Seven cables rise through the middle of a robot's waist and twist by 170° either way below a steel plate; a pair of these parts grips them there, so that no pull reaches the plugs above. The two close round a split rubber grommet that is 41.6 mm across when free, has lips 12 mm apart, and holds tight once squeezed to 40 mm.

They lie on the plate, centred on the cables, over four posts with M5 threads on a 66 mm circle, at 45° to the parting between the two. The plate is 3 mm thick and has a 44.4 mm hole there, which takes the grommet's lower lip, 44 mm across and 2.5 mm thick. Other fittings leave a space of 80 by 70 mm; a fitter must be able to close the pair before it goes on to the plate. Each robot takes two, so 400 a year.

Two equal halves mean one part to make. Each is milled from 6061-T6, 12 mm thick to fill the space between the grommet's lips, and has half of a 40 mm eye.

Closing and fixing are separate jobs. Two M4 cross screws draw the halves together on the bench. Each half has a countersunk hole on one side and a thread on the other, 31 mm from the middle, so a second half turned by 180° matches it. The faces stop 0.3 mm short of the centreline; the 0.6 mm slit lets the screws squeeze the rubber by 4 % before metal meets metal.

Two 5.5 mm holes per half then take screws into the posts, which also hold the plate down.

The closed pair measures 76 by 60 mm and fits the space. Its outer corners are rounded to 4 mm.

CAD program (FreeCAD, mm):

```python
"""Waist collar."""

import math
import FreeCAD as App
import Part
from FreeCAD import Vector


def ring(count, circle, start=0, centre=(0, 0)):
    turns = [math.radians(start + 360 * k / count) for k in range(count)]
    return [(centre[0] + circle / 2 * math.cos(a), centre[1] + circle / 2 * math.sin(a)) for a in turns]


CLEAR = {3: 3.4, 4: 4.5, 5: 5.5, 6: 6.6, 8: 9, 10: 11, 12: 13.5}
SUNK_HEAD = 2.24
COLLAR_SLIT = 0.6
COLLAR_CORNER = 4

eye = 40
length, half, t = 76, 30, 12
cross, cross_at = 4, 31
screw = 5
spots = ring(4, 66, 45)[:2]

end, slit = length / 2, COLLAR_SLIT / 2
collar = Part.makeBox(length, half - slit, t, Vector(-end, slit, 0))
corners = [
    e for e in collar.Edges
    if abs(abs(e.CenterOfMass.x) - end) < 0.01 and abs(e.CenterOfMass.y - half) < 0.01
]
collar = collar.makeFillet(COLLAR_CORNER, corners)
collar = collar.cut(Part.makeCylinder(eye / 2, t + 2, Vector(0, 0, -1)))

# The holes that hold a half down
for x, y in spots:
    collar = collar.cut(Part.makeCylinder(CLEAR[screw] / 2, t + 2, Vector(x, y, -1)))

# The one for its own cross screw, countersunk
down = Vector(0, -1, 0)
core, head = CLEAR[cross] / 2, SUNK_HEAD * cross / 2
neck = half - (head - core)
sink = Part.makeCone(head + 1, core, head + 1 - core, Vector(cross_at, half + 1, t / 2), down)
shank = Part.makeCylinder(core, neck, Vector(cross_at, neck, t / 2), down)
collar = collar.cut(sink.fuse(shank))

# The thread for the other half's
collar = collar.cut(Part.makeCylinder(cross / 2, half + 1, Vector(-cross_at, half + 1, t / 2), down))

result = collar
Part.show(result)
```
